This is the backbone of one track unit on a tracked carrier. Measured from its middle, five welded wheel axles with 27.8 mm bodies cross it at 0, 185 and 390 mm each way. Two spigots on its inner face, 287 mm each way, carry it on the frame. The idler's guide is welded on top, from 266 to 523 mm ahead of the middle, and a skid post stands at the middle. Wheels run 30 mm each side of the centre plane. The track's steel-cored guide horns pass below, with their tips 38 mm under the axle line, and must not catch. Over an obstacle the idler pushes up with 3.6 kN, 318 mm ahead of the front spigot, and it presses back with up to 8.3 kN, 50 mm above the axle line. It works among mud and stones; 100 a year.

Wheels on both sides and horns below leave a narrow slot, and a 50 mm square tube fits it. It stays 5 mm from each wheel and 13 mm above the horns.

The idler's upward load gives about 1.1 kN m where the guide stops stiffening the beam, or 112 MPa with a 4 mm wall. The push adds 8.3 kN x 50 mm = 415 N m and some compression, about 54 MPa more. S235 takes the total of 166.

The beam is sawn and then drilled in a jig with five 28 mm cross holes on the centreline, where bending is lowest. The axles have 0.2 mm of play before welding.

A square-cut end would offer the horns an edge to butt against. I saw both ends at 30 degrees from upright, so the underside is 801 mm long and the top 859. The lower edge then ends about 10 mm beyond the last axle, well inside the end wheels' outline, where the wheels hold the track down.

CAD program (build123d, mm):

```python
"""Track beam."""

import math
from build123d import *

BOTH = (-1, 1)
TUBE, TUBE_WALL, TUBE_R = 40, 2.5, 4
WHEEL_STEPS = (-390, -185, 0, 185, 390)
BOX = 50
BEAM_L, BEAM_WALL, BEAM_R = 830, 4, 6
BEAM_UNDERCUT = 30  # the underside ends in the shelter of the end wheels, where no horn can butt against it
AXLE_HOLE = 28


def polar(r, angle):
    return r * math.cos(math.radians(angle)), r * math.sin(math.radians(angle))


def tube(length, size=TUBE, wall=TUBE_WALL, radius=TUBE_R):
    """Hollow section along X, about its middle."""
    with BuildPart() as piece:
        with BuildSketch(Plane.YZ):
            RectangleRounded(size, size, radius)
            RectangleRounded(size - 2 * wall, size - 2 * wall, radius - wall, mode=Mode.SUBTRACT)
        extrude(amount=length / 2, both=True)
    return piece.part


c, s = polar(1, BEAM_UNDERCUT)
with BuildPart() as beam:
    add(tube(BEAM_L + BOX, BOX, BEAM_WALL, BEAM_R))
    for way in BOTH:
        split(bisect_by=Plane((way * BEAM_L / 2, 0, 0), z_dir=(-way * c, 0, s)))
    with Locations(*[Location((x, 0, 0), (90, 0, 0)) for x in WHEEL_STEPS]):
        Cylinder(AXLE_HOLE / 2, BOX, mode=Mode.SUBTRACT)

result = beam.part
```
